Every motor in a waterproof hand sits in its own closed tube, and six thin wires leave through a hole in the tube's end plug. Something must close that hole round the wires.

- Hole: 3.2 mm diameter, 2.3 mm long, in aluminium.
- Wires: two AWG30 and four AWG32 with PTFE insulation, gathered into a bundle under 1.7 mm. They go through before the plug is fitted.
- The edge of the hole must not chafe the wires where they bend away outside.
- A push on the lead must not drive the seal into the tube.
- The gaps between the wires may be filled with a liquid sealant that cures.
- Greasy, possibly damp air; -10 to 45 °C.
- Annual need: 1,200.

A soft sleeve between wires and metal can seal both at once, if the hole squeezes it. The sleeve is 3.5 mm outside in the 3.2 mm hole, and the squeeze closes its 1.8 mm bore on to the bundle.

Nothing pressed from outside fills the gaps between six round wires, so silicone potting goes in there, on PTFE that has been etched so that it sticks. The sleeve is silicone too, because cured silicone bonds to little else.

A flange of 3.9 mm diameter and 0.8 mm thickness stays outside the plug. It stops the sleeve from being pushed in, and the wires bend over rubber instead of the hole's edge. The other end tapers to 3.1 mm, less than the hole, so it starts by hand.

The body reaches 2.3 mm into the hole, its full length. At 1,200 a year it is pressed in a mould parted at the flange, which keeps the flash off most of the sealing surface.

CAD program (build123d, mm):

```python
"""Lead seal. Squeezed between the tube's plug and the six wires. Silicone potting fills the gaps between the wires"""

import math
from build123d import *

ADD = Mode.ADD
PLUG_FLANGE = 0.8
LEAD_HOLE = 3.2


def path(points, closed=True):
    """Lines through (u, v) or (u, v, corner radius)."""
    spots, corners = [Vector(*p[:2]) for p in points], []
    for k, (point, here) in enumerate(zip(points, spots)):
        if len(point) < 3:
            corners.append((here, None, here))
            continue
        back, on = (spots[k - 1] - here).normalized(), (spots[(k + 1) % len(spots)] - here).normalized()
        half = math.radians(back.get_angle(on)) / 2
        reach, sag = point[2] / math.tan(half), point[2] / math.sin(half) - point[2]
        corners.append((here + back * reach, here + (back + on).normalized() * sag, here + on * reach))
    edges = []
    for k, (start, middle, end) in enumerate(corners):
        if middle is not None:
            edges.append(Edge.make_three_point_arc(start, middle, end))
        following = corners[(k + 1) % len(corners)][0]
        if (closed or k < len(corners) - 1) and (following - end).length > 1e-6:
            edges.append(Edge.make_line(end, following))
    return Wire(edges)


def filled(wire):
    face = Face(wire)
    return face if face.normal_at().Z > 0 else -face


def outline(points):
    return filled(path(points))


def turned(profile, mode=ADD, at=Location()):
    """Revolves (diameter, z) or (diameter, z, corner radius) about z."""
    face = Plane.XZ * outline([(d / 2, *rest) for d, *rest in profile])
    return revolve(at * face, Axis.Z.located(at), mode=mode)


with BuildPart() as part:
    turned([(1.8, -PLUG_FLANGE - 0.8), (3.9, -PLUG_FLANGE - 0.8), (3.9, -PLUG_FLANGE), (LEAD_HOLE + 0.3, -PLUG_FLANGE),
            (LEAD_HOLE + 0.3, 1.1), (LEAD_HOLE - 0.1, 1.5), (1.8, 1.5)])

result = part.part
```
